This plate closes the inner end of a robot's slide-in battery pack and is what meets the bay when the pack goes home. From its centre, the pack's frame offers M4 threads on a 114 x 138 mm rectangle. A connector with a body of 36 x 22 mm passes through the middle and has two M3 screws 47 mm apart. In the bay, two 8 mm pins stand 30 mm to one side, 58 mm above and below centre; their 12 mm collars stop a slammed pack 2 mm past home. Two soft buffers, 48 mm to each side, press with 24 N each. Guides alone set the pack's height, and leave 133.4 x 160.7 mm. The pack is exchanged every shift, indoors. 200 are needed a year.

Pins and guides must not both set the pack's height, or it would jam. The pin holes are therefore upright slots, 9 mm wide and 12 mm high: 0.5 mm of play to each side brings the connector into line, and 2 mm above and below leaves the height to the guides. Since both slots lie to one side of centre, a pack that is upside down meets the pins with solid plate before its connector arrives.

The slots' width also matters to the collars. At 12 mm they can't enter a 9 mm slot, so a slammed pack stops on steel.

The plate measures 132 x 160 mm, inside the guides' room. DC01 of 2 mm stands up to the buffers' 24 N and holds pressed-in M3 nuts, so the connector is screwed on from outside. It needs no fold: the blank is laser-cut with all its openings and zinc-plated against rust.

CAD program (build123d, mm):

```python
"""Pack end, from its centre and seen from the bay: y is up, and the outer face lies at z = 0. PINS are given as the pack meets them, so their x changes sign on the plate."""

from build123d import *

SIDES = (1, -1)  # right, left
CLEAR = {2.5: 2.9, 3: 3.4, 4: 4.5, 5: 5.5, 6: 6.6, 8: 9}
CLINCH_HOLE = {3: 4.2, 4: 5.4, 6: 8.7}


def both(*points):
    """All the points on the right, then their twins on the left."""
    return [(side * p[0], *p[1:]) for side in SIDES for p in points]


def grid(centre, across, along):
    """Four points, across by along, round a centre."""
    return [(centre[0] + i * across / 2, centre[1] + j * along / 2) for i in SIDES for j in SIDES]


PANEL_T = 2
PANEL_SCREWS = grid((0, 0), 114, 138)
CASE = (132, 160)
PLUG = (36, 22)
PLUG_HOLES = both((23.5, 0))
PIN_D = 8
PINS = [(30, way * 58) for way in SIDES]  # off the centre line: a pack that is upside down stops on them before its plug meets the socket
PIN_PLAY = (0.5, 2)

with BuildPart() as end:
    with BuildSketch():
        RectangleRounded(*CASE, 3)
        RectangleRounded(PLUG[0] + 0.6, PLUG[1] + 0.6, 2, mode=Mode.SUBTRACT)
        with Locations(*[(-x, y) for x, y in PINS]):
            SlotOverall(PIN_D + 2 * PIN_PLAY[1], PIN_D + 2 * PIN_PLAY[0], rotation=90, mode=Mode.SUBTRACT)
    extrude(amount=-PANEL_T)
    for points, d in ((PANEL_SCREWS, CLEAR[4]), (PLUG_HOLES, CLINCH_HOLE[3])):
        with Locations(*points):
            Hole(d / 2)

result = end.part
```
